On the front of a small tractor, the upper link of an implement pulls on a 19 mm pin held by two lugs, and this part carries those lugs between two upright gussets. Take the pin's axis as datum. The gussets' inner faces are 122 mm apart, and their front edges lie 26 mm behind the pin and run from 43 to 225 mm above it. The lugs are 10 mm thick, stand 27.5 mm either side of the middle, and have rear edges that run from 26 mm below to 125 mm above the pin. A 6 mm winch rope runs upright 78 mm behind the pin, wanders up to 27 mm forward and back as it winds across its drum, and must stay free. A 7 kN implement centred 0.6 m ahead of the lower links pulls forward with 9.1 kN. Twenty are needed a year, for outdoor use.

The pull acts 85 mm below the middle of the plate, so it twists the plate more than it bends it. The twist is 9.1 kN × 85 mm = 774 Nm, and each gusset takes half.

A flat S355 blank, 122 × 80 × 15 mm, fits between the gussets and uses nearly all of the 82 mm of height where gussets and lugs overlap. At 15 mm the shear stress is 387,000 / (0.293 × 80 × 15²) = 73 MPa. At 10 mm it would be 158 MPa, and a shock of twice the load would pass the steel's shear yield of about 205 MPa.

With its front face flush with the gussets, its back is 34 mm from the rope at the middle of the drum, and at least 34 − 27 = 7 mm from it at the drum's front end. It needs no holes or bends, only laser cutting and welding.

The part in CadQuery (millimetres):

```python
"""Anchor plate. Between the gussets, ahead of the rope; it carries the lugs for a front top link.
x runs forward from the gussets' front edges, and z up from the ground; the pin's axis lies at x = 26, z = 815."""

import cadquery as cq

MAST_SHELF_T = 15
GUSSET_Y = 66
ANCHOR_Z = (860, 940)
STOCK_T = 10

plate = (
    cq.Workplane("XY", origin=(-MAST_SHELF_T, 0, ANCHOR_Z[0]))
    .box(MAST_SHELF_T, 2 * (GUSSET_Y - STOCK_T / 2), ANCHOR_Z[1] - ANCHOR_Z[0], centered=(False, True, False))
)

result = plate
```
